The lid closes the round Ø65 base of a small robot arm and stops the turning disc inside from lifting out when a pupil knocks the arm, which tips the disc with up to 3.0 N m. Measured up from the base's top face, the disc is Ø44 from 0.3 to 4.9 mm, a Ø30 neck rises through the lid from there, and the arm's plates sweep round at 10.4 mm. On a 53 mm circle the base offers three radial slots, 3.4 mm wide, 4.2 long and 2.4 deep, and midway between them three pilot holes, 11 mm deep, for 3 × 16 mm screws with heads Ø5.7 × 2.5. It works indoors at up to 40 °C, and 200 are needed a year.

The lid has to trap the disc without touching it in normal use. A recess of Ø44.6 and 5.2 mm depth leaves 0.3 mm round and above the disc. The lip over the rim is 4.4 mm thick and ends at a Ø30.6 hole for the neck.

At 9.6 mm in all, or 48 layers of 0.2 mm, the lid passes 0.8 mm under the sweeping plates.

Three Ø3 pegs, 2 mm long, fit the base's slots with 0.2 mm a side and centre the lid. The screws only clamp, so their holes are an easy Ø3.6. Their heads sink into bores 3.4 mm deep, below the top face.

It is printed in PLA with the top face on the bed, so recess and pegs grow upward. The screw bores then face down, and their first two layers bridge the hole as a slot and a square.

CAD program (FreeCAD, mm):

```python
"""Lid."""

import FreeCAD as App
import Part
from FreeCAD import Vector

RUN = 0.3  # between printed faces that slide
LEAD_IN = 0.4
LAYER = 0.2
HEAD_BORE = 6.6
BASE_D = 65
FOOT_ANGLES = (60, 180, 300)
LID_H = 9.6
LID_EDGE = 1
LID_PCD, LID_BORE_DEPTH = 53, 3.4
LID_CLEAR = 3.6  # ISO 273 coarse, as the pegs and not the screws place the lid
PEG_D, PEG_H = 3, 2
ROTOR_D = 44
ROTOR_T = 4.6
ROTOR_LIFT = RUN  # off the deck, so that its screw can't draw it down tight
NECK_D = 30


def bore(d, depth):
    """A hole down from z = 0 with a lead-in at its mouth."""
    r = d / 2
    hole = Part.makeCylinder(r, depth - LEAD_IN, Vector(0, 0, -depth))
    mouth = Part.makeCone(r, r + LEAD_IN, LEAD_IN, Vector(0, 0, -LEAD_IN))
    return hole.fuse(mouth).removeSplitter()


def counterbore(d, head, depth, floor):
    """A screw's seat down from z = 0 that prints mouth down: its first two layers bridge the hole as a slot and as a square."""
    hole = Part.makeCylinder(head / 2, depth + LAYER, Vector(0, 0, -depth - LAYER))
    for y in (-d / 2 - head, d / 2):
        hole = hole.cut(Part.makeBox(head, head, LAYER, Vector(-head / 2, y, -depth - LAYER)))
    square = Part.makeBox(d, d, 2 * LAYER, Vector(-d / 2, -d / 2, -depth - 2 * LAYER))
    hole = hole.fuse(square).removeSplitter()
    shank = Part.makeCylinder(d / 2, floor, Vector(0, 0, -depth - floor))
    return hole.fuse(shank).removeSplitter()


lid = Part.makeCylinder(BASE_D / 2, LID_H)
lid = lid.makeFillet(LID_EDGE, [e for e in lid.Edges if e.CenterOfMass.z > LID_H - 0.01])
lid = lid.cut(bore(NECK_D + 2 * RUN, LID_H).translated(Vector(0, 0, LID_H)))
seat = counterbore(LID_CLEAR, HEAD_BORE, LID_BORE_DEPTH, LID_H - LID_BORE_DEPTH)
seat.translate(Vector(LID_PCD / 2, 0, LID_H))
for angle in (0, 120, 240):
    lid = lid.cut(seat.rotated(Vector(0, 0, 0), Vector(0, 0, 1), angle))

# Recess that traps the rotor's rim, and pegs that locate the lid
recess = bore(ROTOR_D + 2 * RUN, ROTOR_LIFT + ROTOR_T + RUN)
lid = lid.cut(recess.rotated(Vector(0, 0, 0), Vector(1, 0, 0), 180))
peg = Part.makeCylinder(PEG_D / 2, PEG_H, Vector(LID_PCD / 2, 0, -PEG_H))
lid = lid.multiFuse([peg.rotated(Vector(0, 0, 0), Vector(0, 0, 1), angle) for angle in FOOT_ANGLES])
lid = lid.removeSplitter()
lid = lid.makeChamfer(LEAD_IN, [e for e in lid.Edges if e.CenterOfMass.z < -PEG_H + 0.01])

result = lid
Part.show(result)
```
